We need the floor that closes the body of a small teaching robot. The body is 95 x 136 mm in plan. Take the centre as datum, y rearward. Lips at both ends of the body, 13 mm deep, rest on this part and carry M3 threads at (±24, ±60.5).

Two ball casters, 15.4 mm across the cup and 21 mm over the screw ears, sit underneath at y = ±60. Each is held by two 2.2 mm screws, 16 mm apart across the robot, driven from inside. Notches in the lips, 5.5 mm wide, clear these screws' heads. Five infrared sensors, each 5 mm wide and 6.5 long, look down through it at y = -27, 14 mm apart about the centre line. Their board is held by two M3 screws at x = ±21 in the same row.

A hand on the robot can put 30 N on one caster. Apart from casters and sensors, nothing may hang below, since it would catch on mats. We make 3,000 a year.

A flat plate does all of this, so it is laser-cut from 2 mm aluminium 5052-H32 to the body's outline, with 2 mm corner radii. The casters sit under the body's end lips, so the 30 N goes almost straight up into them and hardly bends the plate.

Six M3 screws come from below and must lie flush. A 90 degree countersink 6.3 mm across takes a standard countersunk head, 5.5 mm across with a 0.4 mm rim. The head ends 1.65 mm deep, which 2 mm sheet just holds and 1.5 mm would not. The countersinks are cut after the laser.

The sensor windows are 5.6 x 7.1 mm, 0.3 mm clear all round. The board's screws share their row, and 1 mm of metal is left between countersink and window. Four plain 2.4 mm holes pass the caster screws.

CAD program (build123d, mm):

```python
"""Base plate."""

from build123d import *

CASTER_Y = 60
CASTER_EAR_X = 8
SHEET = 2
BOX_W = 95
BOX_L = 136
M3_CLEAR = 3.4
M3_SINK = 6.3
M2_CLEAR = 2.4
BASE_SCREWS = [(x, y) for y in (-60.5, 60.5) for x in (-24, 24)]
CASTER_SCREWS = [(x, y) for y in (-CASTER_Y, CASTER_Y) for x in (-CASTER_EAR_X, CASTER_EAR_X)]
LINE_Y, SENSORS, SENSOR_PITCH = -27, 5, 14
SENSOR = (5, 6.5, 6.5)
WINDOW_PLAY = 0.6
LINE_SCREWS = [(side * 1.5 * SENSOR_PITCH, 0) for side in (-1, 1)]
SENSOR_X = [(k - SENSORS // 2) * SENSOR_PITCH for k in range(SENSORS)]


def base_outline():
    with BuildSketch(mode=Mode.PRIVATE) as plate:
        RectangleRounded(BOX_W, BOX_L, 2)
        with Locations(*[(x, LINE_Y) for x in SENSOR_X]):
            RectangleRounded(SENSOR[0] + WINDOW_PLAY, SENSOR[1] + WINDOW_PLAY, 0.4, mode=Mode.SUBTRACT)
        with Locations(*CASTER_SCREWS):
            Circle(M2_CLEAR / 2, mode=Mode.SUBTRACT)
    return plate.sketch


SUNK_SCREWS = BASE_SCREWS + [(x, y + LINE_Y) for x, y in LINE_SCREWS]

with BuildPart() as base:
    extrude(base_outline(), SHEET)
    with Locations(*[Location((x, y, 0), (180, 0, 0)) for x, y in SUNK_SCREWS]):
        CounterSinkHole(M3_CLEAR / 2, M3_SINK / 2, SHEET, 90)

result = base.part
```
